A coloured badge for the outside of a toy robot's left thigh, near the hip. It only decorates, but fingernails will try to lift it.

Datum: floor, in the thigh's seam; x rear, y up, z outward. The thigh has a recess for it with corners at (-5.5, 78.2), (6.6, 82.5), (4.4, 88) and (-3.4, 87.8), rounded 0.6, 1.5, 3 and 3.5, with 0.1 of play all round. The floor lies 0.45 under the thigh's skin. A 1.7 hole along z at (-1.2, 82.6) is open down to z = 4.

The skin is a smooth loft with squarish sections (exponent 3.3, 1.8° draft). At y = 78 it spans x = -10.4 to 14 and is 8.6 deep; at 83.5, -9.6 to 12.9 and 6.9; at 86.8, -7.8 to 11.4 and 5.5; at 88.6, -4.6 to 9 and 4.2.

100,000 a year, in two colours over the season.

The second colour comes from moulding the badge in coloured ABS; a change of pellets makes the other version.

Front and back both follow the thigh's skin. The back sits 0.04 above the recess floor for glue. The face stands 0.65 proud of the skin, enough to read as a separate plate and low enough to give a nail little hold. That makes it about 1.05 thick.

The recess's edge hides the joint and takes sideways pushes. One peg, 1.6 across, reaches down to z = 4.6, about 2 mm below the seat. It places the badge while the glue sets, and the uneven outline keeps it from turning, so a second peg isn't needed.

The part in CadQuery (millimetres):

```python
"""Thigh accent left."""

import math
import cadquery as cq

SKIN_DRAFT = 1.8
TALL = 30  # past the deepest shell
GLUE_GAP = 0.04
THIGH = (
    (42.4, 1.5, 9, 9.2), (43.1, -0.8, 11.6, 10.7), (45.5, -4.5, 14.4, 11.7), (49, -7.3, 15.3, 12), (57, -9.2, 15.6, 11.9),
    (63, -9.7, 15.4, 11.4), (71, -10.3, 14.8, 10.2), (78, -10.4, 14, 8.6), (83.5, -9.6, 12.9, 6.9), (86.8, -7.8, 11.4, 5.5),
    (88.6, -4.6, 9, 4.2), (89.5, 0.5, 5.5, 2.3),
)
THIGH_OUTER = tuple((*row, 3.3) for row in THIGH)
ACCENT, ACCENT_PEG = ((-5.5, 78.2, 0.6), (6.6, 82.5, 1.5), (4.4, 88, 3), (-3.4, 87.8, 3.5)), (-1.2, 82.6)
ACCENT_SEAT = -0.45


def slope(angle):
    return math.tan(math.radians(angle))


def prism(corners, z0, z1):
    """The outline through corners (x, y, radius) extruded from z0 to z1."""
    body = cq.Workplane("XY", origin=(0, 0, z0)).polyline([c[:2] for c in corners]).close().extrude(z1 - z0)
    for x, y, radius in corners:
        body = body.edges(cq.selectors.NearestToPointSelector((x, y, (z0 + z1) / 2))).fillet(radius)
    return body


def blended(rows, step=4):
    """More rows, on curves that pass through the given ones and never overshoot them."""
    gaps = [math.hypot(b[0] - a[0], max(abs(v - u) for u, v in zip(a[1:4], b[1:4]))) for a, b in zip(rows, rows[1:])]
    rates = [[(v - u) / gap for u, v in zip(a, b)] for a, b, gap in zip(rows, rows[1:], gaps)]
    slopes = [rates[0], *([2 * p * q / (p + q) if p * q > 0 else 0 for p, q in zip(a, b)] for a, b in zip(rates, rates[1:])), rates[-1]]
    for a, b, p, q, gap in zip(rows, rows[1:], slopes, slopes[1:], gaps):
        count = math.ceil(gap / step) + 1
        for t in (k / count for k in range(count)):
            yield [(1 + 2 * t) * (1 - t) ** 2 * u + t * (1 - t) ** 2 * gap * r + t * t * (3 - 2 * t) * v + t * t * (t - 1) * gap * s for u, v, r, s in zip(a, b, p, q)]
    yield rows[-1]


def sections(rows, count=24):
    """Points and normals on the arches of a half body. Fullness 2 is an ellipse, 5 nearly square."""
    middle, reach, lean = (rows[0][0] + rows[-1][0]) / 2, (rows[-1][0] - rows[0][0]) / 2, slope(SKIN_DRAFT)
    arches = []
    for y, x0, x1, depth, n in blended(rows):
        arches.append([])
        for k in range(count + 1):
            c, s = math.cos(k * math.pi / count), math.sin(k * math.pi / count) * (0 < k < count)
            r = (abs(c) ** n + s**n) ** (-1 / n)
            z = depth * r * s
            x = (x0 + x1) / 2 + ((x1 - x0) / 2 - lean * z) * r * c
            arches[-1].append(cq.Vector(x, y - (y - middle) / reach * lean * z, z))

    def tangent(line, k):
        return sum(((b - a).normalized() for a, b in zip(line[max(k - 1, 0) :], line[max(k, 1) : k + 2])), cq.Vector())

    def normal(i, k):
        end = (i == len(arches) - 1) - (i == 0)
        n = cq.Vector(0, end, 0) if end else tangent([arch[k] for arch in arches], i).cross(tangent(arches[i], k))
        return cq.Vector(n.x, n.y, n.z * (0 < k < count)).normalized()

    return [[(p, normal(i, k)) for k, p in enumerate(arch)] for i, arch in enumerate(arches)]


def half(rows, grow=0):
    """The half body above Z = 0, lofted along Y through its rows, its skin moved outward by grow."""
    skin = cq.Face.makeSplineApprox([[p + n * grow for p, n in arch] for arch in sections(rows)], tol=0.02, minDeg=3, maxDeg=3)
    rims, ends = ([e for e in skin.Edges() if (e.positionAt(0.5).z < 1e-4) == low] for low in (True, False))
    chords = [cq.Edge.makeLine(e.positionAt(0), e.positionAt(1)) for e in ends]
    outlines = [*([e, chord] for e, chord in zip(ends, chords)), rims + chords]
    caps = [cq.Face.makeFromWires(cq.Wire.assembleEdges(edges)) for edges in outlines]
    return cq.Workplane(obj=cq.Solid.makeSolid(cq.Shell.makeShell([skin, *caps])))


def make_thigh_accent_left():
    peg = cq.Workplane("XY", origin=(*ACCENT_PEG, 4.6)).circle(1.6 / 2).extrude(7.2 - 4.6)
    return (
        half(THIGH_OUTER, 0.65)
        .intersect(prism(ACCENT, 1, TALL))
        .cut(half(THIGH_OUTER, ACCENT_SEAT + GLUE_GAP))
        .union(peg)
    )


result = make_thigh_accent_left()
```
